- Datum, mm: y back from the plug's front face above its guide nose, which stands 1.5 further forward; z up from the underside of the body's full-width front, x from its centre.
- Job: wrap the plastic body of an RJ45 plug and join the cable's screen to earth fingers that touch both sides in the jack. Finished width 11.68 ±0.10.
- Body: 11.28 wide, underside z 0.2; top z 6.6, from y 13.4 z 7.8; rear face y 21.5. Its full-width front ends at y 0.7, but at y 3.7 below z 1.3.
- Fitted from the rear. To lock it, the body has side seats at z 6.15, y 10.6-12.2, each ending in a groove at x ±4.4.
- Cable mouth: 9.4 wide, z 1.25-6.85, floor z 1.5 further in. A clamp presses the screen down at y 16.5.
- Keep the top open at y 14.9-18.3, and ahead of y 12.4 over x ±3.8, where the crimp tool presses down the contacts and a bar on the wires.
- A 6.1 wide latch hangs below, rooted at y 1.4; stop its tail at y 7.2, z 0.
- 20 million a year; mass counts.

Folded strip is the light and quick way to cover this body, so I stamp the part in a progressive die from 0.2 mm brass and plate it with nickel. The sheet exactly fills the step from 11.28 to 11.68 mm. Its bends have an inside radius of 0.2 mm.

Floor, walls and two rear flaps wrap the body. The flaps start at y 18.6, behind the opening, and meet in a 0.1 mm seam. Their lip turns down over the rear face and stops the shell going forwards.

A 1.3 mm wide tab on each wall stays upright while the shell slides on. It is then folded over and down into the groove, where it stops the shell sliding back and holds the wall in. Reliefs beside it keep the fold out of the wall.

Two tongues, each 2 mm wide, fold round into the mouth and reach y 16, under the clamp. The floor is cut back 6.6 mm wide to y 7.2, which clears the latch and leaves an edge to stop its tail.

The part in FreeCAD (millimetres):

```python
"""Shell."""

import math

import FreeCAD as App
import Part
from FreeCAD import Vector

WIDTH, HEIGHT = 11.68, 6.6
SHEET, BEND_R, K_FACTOR = 0.2, 0.2, 0.38
REAR_H = 8.0
SHELL_Y, FLOOR_Y, FLAP_Y = 0.9, 3.9, 18.6  # front edges of wall, floor and flaps
WALL_LOW, WALL_TOP = 1.5, 6.35
SEAM, SHELL_CORNER = 0.1, 0.15
TAB_Y = (10.75, 12.05)
RELIEF_W, RELIEF_Z = 0.2, 5.9  # beside the tabs that lock the shell in the cross groove
HOOK_Z = 5.5  # the tabs turn down into the groove and hold the walls in
LIP_X = 4.9  # the flaps turn down over the rear face, with clipped corners
LIP_Z = 6.9  # lower edge of that lip
TONGUE_X, TONGUE_Y, TONGUE_Z = (1.5, 3.5), 16.0, 1.55  # two screen contacts in the cable mouth
CUTBACK_W, CUTBACK_Y = 6.6, 7.2  # the floor clears the latch root
LENGTH, STEP_Y = 21.5, 13.4
FRONT_R, EDGE_R = 0.5, 0.3
GROOVE_W = 8.8
SEAT_W, SEAT_TOP = WIDTH - 2 * SHEET, REAR_H - SHEET  # the housing under the shell
FLAT_X, FLAP_Z, WALL_END = SEAT_W / 2 - BEND_R, SEAT_TOP - BEND_R, LENGTH - BEND_R  # where the shell's bends begin
BEND_L = math.radians(90) * (BEND_R + K_FACTOR * SHEET)
HOOK_L = WALL_TOP - SHEET - BEND_R - HOOK_Z
TAB_TOP = WALL_TOP - SHEET - BEND_R + 2 * BEND_L + FLAT_X - GROOVE_W / 2 - BEND_R + HOOK_L  # while the tab stands upright

X, Y, Z = 0, 1, 2  # vector indices


def block(low, high):
    """The box between two opposite corners."""
    size = [b - a for a, b in zip(low, high)]
    return Part.makeBox(*size, Vector(*low))


def edges_along(shape, axis):
    """The edges that run parallel to an axis."""
    return [e for e in shape.Edges if abs(e.tangentAt(e.FirstParameter)[axis]) > 0.999]


def rounded(low, high, axis, sides, radius):
    """A block with fillets on the edges along an axis, at the high end of the given sides."""
    box = block(low, high)
    edges = [
        e for e in edges_along(box, axis)
        if all(abs(e.CenterOfMass[i] - high[i]) < 1e-6 for i in sides)
    ]
    return box.makeFillet(radius, edges)


def folded(outer, inner, axis, sides):
    """The sheet between an outer and an inner block, bent at the selected edges."""
    core = rounded(*inner, axis, sides, BEND_R)
    return rounded(*outer, axis, sides, BEND_R + SHEET).cut(core)


tabs_set = True

# One half: floor, wall and flap
profile = [
    (FLOOR_Y, 0),
    (WALL_END, 0),
    (WALL_END, REAR_H),
    (FLAP_Y, REAR_H),
    (FLAP_Y, FLAP_Z),
    (STEP_Y, FLAP_Z),
    (STEP_Y, WALL_TOP),
    (SHELL_Y, WALL_TOP),
    (SHELL_Y, WALL_LOW),
    (FLOOR_Y, WALL_LOW),
    (FLOOR_Y, 0),
]
side = Part.Face(Part.makePolygon([Vector(0, y, z) for y, z in profile])).extrude(Vector(WIDTH, 0, 0))
corners = [
    Vector(WIDTH / 2, y, z)
    for y, z in ((STEP_Y, FLAP_Z), (STEP_Y, WALL_TOP), (SHELL_Y, WALL_LOW))
]
side = side.makeFillet(
    SHELL_CORNER,
    [e for e in edges_along(side, X) if any(e.CenterOfMass.distanceToPoint(c) < 1e-6 for c in corners)],
)
relief = block((0, TAB_Y[0] - RELIEF_W, RELIEF_Z), (WIDTH, TAB_Y[1] + RELIEF_W, RELIEF_Z + HEIGHT))
cutback = block((-CUTBACK_W / 2, -CUTBACK_Y, 0), (CUTBACK_W / 2, CUTBACK_Y, SHEET))
cutback = cutback.makeFillet(FRONT_R, edges_along(cutback, Z))

half = folded(
    ((0, 0, 0), (WIDTH / 2, WALL_END, REAR_H)),
    ((0, 0, SHEET), (SEAT_W / 2, WALL_END, SEAT_TOP)),
    Y,
    (X,),
)
half = half.cut(block((0, 0, SEAT_TOP), (SEAM / 2, WALL_END, REAR_H)))
half = half.common(side.cut(relief)).removeSplitter()
flap_corner = min(
    edges_along(half, Z),
    key=lambda e: e.CenterOfMass.distanceToPoint(Vector(0, FLAP_Y, REAR_H)),
)
half = half.makeChamfer(EDGE_R, [flap_corner]).cut(cutback)

# Locking tab: it stands upright until the shell is on
if tabs_set:
    tab = folded(
        ((GROOVE_W / 2 - SHEET, TAB_Y[0], HOOK_Z), (WIDTH / 2, TAB_Y[1], WALL_TOP)),
        ((GROOVE_W / 2, TAB_Y[0], HOOK_Z), (SEAT_W / 2, TAB_Y[1], WALL_TOP - SHEET)),
        Y,
        (Z,),
    )
else:
    tab = block((SEAT_W / 2, TAB_Y[0], RELIEF_Z), (WIDTH / 2, TAB_Y[1], TAB_TOP))

# Rear lip with its clipped corner
lip = folded(
    ((SEAM / 2, FLAP_Y + EDGE_R, LIP_Z), (FLAT_X, LENGTH + SHEET, REAR_H)),
    ((SEAM / 2, FLAP_Y + EDGE_R, LIP_Z), (FLAT_X, LENGTH, SEAT_TOP)),
    X,
    (Y, Z),
)
clip = Part.Face(
    Part.makePolygon([
        Vector(FLAT_X, WALL_END, LIP_Z),
        Vector((WIDTH - SHEET) / 2, LENGTH + SHEET, LIP_Z),
        Vector(LIP_X, LENGTH + SHEET, LIP_Z),
        Vector(FLAT_X, WALL_END, LIP_Z),
    ])
).extrude(Vector(0, 0, REAR_H - LIP_Z))
lip = lip.cut(clip)

# One of the two tongues, on which the clamp presses the cable's screen
tongue = folded(
    ((TONGUE_X[0], TONGUE_Y, 0), (TONGUE_X[1], LENGTH + SHEET, TONGUE_Z + SHEET)),
    ((TONGUE_X[0], TONGUE_Y, SHEET), (TONGUE_X[1], LENGTH, TONGUE_Z)),
    X,
    (Y,),
)

half = half.fuse(tab).fuse(lip).fuse(tongue).removeSplitter()
result = half.fuse(half.mirror(Vector(0, 0, 0), Vector(1, 0, 0))).removeSplitter()
Part.show(result)
```
